- The face that an operator sees on a machine's keypad. It frames the displays and lamps and lets a gloved finger feel where each key is.
- It lies on a clear, closed membrane that already seals the panel, inside a frame window of 168 x 153 mm with 3.5 mm corners.
- Datum: the window's centre, x right, y up, in mm.
- Displays 30 x 14: (-63, 37), (-63, 11.5), (21, 37), (21, 11.5), (21, -14), (22, -54).
- Arrow keys 17 wide, 18 high, with a 4 mm point, in pairs 21 apart pointing away from each other. Pair centres: (-24.5, 34.5), (-24.5, 9), (59.5, 34.5), (59.5, 9), (59.5, -16.5).
- Round keys 20: (-9, -54), (53, -54). Oblong key 14 x 9: (-57, -9).
- Lamps 5: y 67, x -73, -53, -33, -13, 73.
- Wiped daily. 200 a year.

Since the membrane seals, this sheet may be open wherever something must be seen or pressed. I cut it from self-adhesive polyester 0.5 mm thick: each key then lies in a shallow recess whose edge a finger can find, and the sheet stays flat.

The outline is 167.4 x 152.4 mm, leaving 0.3 mm all round in the frame. Openings for displays and keys are 0.5 mm larger than their part on every side, and those for lamps 0.25 mm, so small errors of position don't hide a display's edge or cover part of a key. The narrowest webs are the 3 mm between two keys of a pair, still broad enough to stick down.

There are 24 openings in five shapes. A laser cuts them all in one pass without a die, which suits 200 a year and lets the layout change later.

The part in CadQuery (millimetres):

```python
"""Keypad film."""

import cadquery as cq

BEZEL_WINDOW = (168, 153)
FILM_T = 0.5
PANEL_ROWS = (37, 11.5, -14)
DISPLAY = (30, 14)
DISPLAYS = [(-63, y) for y in PANEL_ROWS[:2]] + [(21, y) for y in PANEL_ROWS] + [(22, -54)]
KEY = (17, 18)
KEY_PITCH = 21
KEY_POINT = 4
KEY_PLAY = 0.5
KEY_PAIRS = [(-24.5, y - 2.5) for y in PANEL_ROWS[:2]] + [(59.5, y - 2.5) for y in PANEL_ROWS]
ARROW_KEYS = [(x + s * KEY_PITCH / 2, y, 0 if s > 0 else 180) for x, y in KEY_PAIRS for s in (-1, 1)]
START_KEY, STOP_KEY, ROUND_KEY, AUTO_KEY, AUTO_SIZE = (-9, -54), (53, -54), 20, (-57, -9), (14, 9)
LAMPS, LAMP_D = [(x, 67) for x in (-73, -53, -33, -13, 73)], 5


def arrow_key(t, grow=0.0):
    x, y = KEY[0] / 2 + grow, KEY[1] / 2 + grow
    return (
        cq.Workplane("XY")
        .polyline([(-x, -y), (x - KEY_POINT, -y), (x, 0), (x - KEY_POINT, y), (-x, y)])
        .close()
        .extrude(t)
        .edges("|Z")
        .fillet(max(1.5 + grow, 1))
    )


def panel_openings(t):
    """The openings for displays, keys and lamps, as the operator sees them."""
    openings = (
        cq.Workplane("XY")
        .pushPoints(DISPLAYS)
        .rect(DISPLAY[0] + 1, DISPLAY[1] + 1)
        .extrude(t)
        .edges("|Z")
        .fillet(0.5)
    )
    key = arrow_key(t, KEY_PLAY)
    for x, y, turn in ARROW_KEYS:
        openings = openings.union(key.rotate((0, 0, 0), (0, 0, 1), turn).translate((x, y, 0)))
    return (
        openings
        .pushPoints([START_KEY, STOP_KEY])
        .circle(ROUND_KEY / 2 + KEY_PLAY)
        .extrude(t)
        .pushPoints([AUTO_KEY])
        .slot2D(AUTO_SIZE[0] + 2 * KEY_PLAY, AUTO_SIZE[1] + 2 * KEY_PLAY)
        .extrude(t)
        .pushPoints(LAMPS)
        .circle(LAMP_D / 2 + 0.25)
        .extrude(t)
    )


def keypad_sheet(t):
    return (
        cq.Workplane("XY")
        .rect(BEZEL_WINDOW[0] - 0.6, BEZEL_WINDOW[1] - 0.6)
        .extrude(t)
        .edges("|Z")
        .fillet(3.5)
    )


def make_keypad_film():
    """The fascia, stuck on the membrane: it frames displays and lamps, and the keys lie sunk in it."""
    return keypad_sheet(FILM_T).cut(panel_openings(FILM_T))


result = make_keypad_film()
```
